The lid of a car's inverter needs a seal against water and dust.

- The lid has a cast groove, 2.4 mm deep, 2.5 mm wide at its floor and 2.75 at its mouth, with R0.6 in the floor corners.
- The groove's middle runs 0.75 mm inside this closed outline, given as x, y and corner radius in mm: (59,-86,14), (312,-86,22), (352,-18,15), (444,-18,9), (426,108,9), (398,108,6), (341,203,22), (59,203,14).
- The opposite face is a flat, milled aluminium rim. Fourteen screws pull lid and rim together until the metal touches.
- Sealing: IP67, from -40 °C, beside coolant at 65 °C. No oil reaches it.
- The lid is opened for service.
- One per inverter, 150,000 a year.

I mould the gasket as one closed loop, about 1.23 m long, in the groove's own shape. It has no butt joint that could leak, and the tight corners need no stretching.

The section is 3 mm high and 1.8 mm wide, with round ends. In the 2.4 mm groove it stands 0.6 mm proud, so closing the lid squeezes it by 0.6/3 = 20%. The metal contact then stops any further squeeze.

Rubber changes shape but not volume, so it needs somewhere to go. The section fills 4.7 mm² of the groove's 6.2 mm², and can bulge sideways before the groove is full.

With plain flanks, the gasket would have at least 0.7 mm of play across the groove. It could drop out as the lid is brought to the rim, which stands upright in the car, and be pinched between the metal faces. So the flanks of the straight runs carry 27 pairs of rounded nubs at mid-height, no more than 67 mm apart: 1 mm high, 2 mm long and 3 mm across the pair. The groove is 2.66 mm wide there, so they grip by 0.34 mm, and the rubber still fills only 5.7 mm² of it.

EPDM stays elastic in the cold and stands water and glycol. It would swell in oil, but none comes here. The mould parts on the flanks, which keeps flash off the two rounded sealing lines.

CAD program (FreeCAD, mm):

```python
"""Lid gasket."""

import math
import FreeCAD as App
import Part
from FreeCAD import Vector

GASKET_GROOVE, GASKET_SECTION = (2.5, 2.4), (1.8, 3)  # wide, high
NUB_SIZE, NUB_PITCH = (2, 3, 1), 50  # long, across the pair, high; the most between pairs on a straight run
RIM_OUT = 1.5
RIM_IN = 3
INVERTER_OUTLINE = [(59, -86, 14), (312, -86, 22), (352, -18, 15), (444, -18, 9), (426, 108, 9), (398, 108, 6),
                    (341, 203, 22), (59, 203, 14)]


def outline(corners):
    """A face through rounded corners (x, y, radius)."""
    points, runs, edges = [Vector(x, y, 0) for x, y, radius in corners], [], []
    for k, point in enumerate(points):
        radius = corners[k][2]
        back, on = (points[k - 1] - point).normalize(), (points[(k + 1) % len(points)] - point).normalize()
        half = back.getAngle(on) / 2
        reach, rise = radius / math.tan(half), radius / math.sin(half) - radius
        runs.append([point + back * reach, point + (back + on).normalize() * rise, point + on * reach])
    for run, following in zip(runs, runs[1:] + runs[:1]):
        edges.append(Part.Arc(*run).toShape())
        edges.append(Part.LineSegment(run[-1], following[0]).toShape())
    return Part.Face(Part.Wire(edges))


def make_cord(line, width, height):
    """A seal with a round-ended section along the rim of a face."""
    path = line.OuterWire
    edge, vertex = path.OrderedEdges[0], path.OrderedVertexes[0]
    start, up = vertex.Point, Vector(0, 0, 1)
    across = edge.tangentAt(edge.parameterAt(vertex)).cross(up)

    side, rise, top = across * (width / 2), up * ((height - width) / 2), up * (height / 2)
    section = Part.Wire([
        Part.LineSegment(start + side - rise, start + side + rise).toShape(),
        Part.Arc(start + side + rise, start + top, start - side + rise).toShape(),
        Part.LineSegment(start - side + rise, start - side - rise).toShape(),
        Part.Arc(start - side - rise, start - top, start + side - rise).toShape(),
    ])
    return path.makePipeShell([section], True, False)


def make_nubs(line):
    """Pairs of rounded nubs along the straight runs, which grip the groove's flanks and hold the gasket in the lid."""
    (length, spread, height), nubs = NUB_SIZE, []
    for edge in line.OuterWire.Edges:
        if not isinstance(edge.Curve, Part.Line):
            continue
        start, end = edge.Vertexes[0].Point, edge.Vertexes[-1].Point
        along, count = (end - start).normalize(), math.ceil(edge.Length / NUB_PITCH)
        across = along.cross(Vector(0, 0, 1))
        for k in range(count):
            foot = start + along * (edge.Length * (k + 0.5) / count - length / 2)
            for side in (-0.5, 0.5):
                nubs.append(Part.makeCylinder(height / 2, length, foot + across * (side * (spread - height)), along))
    return nubs


def inverter_line(grow):
    return outline(INVERTER_OUTLINE).makeOffset2D(grow)


def lid_seal_line():
    return inverter_line((RIM_OUT - RIM_IN) / 2)


line = lid_seal_line()

width, height = GASKET_SECTION
middle = line.translated(Vector(0, 0, height / 2 - GASKET_GROOVE[1]))

result = make_cord(middle, width, height).fuse(make_nubs(middle))
Part.show(result)
```
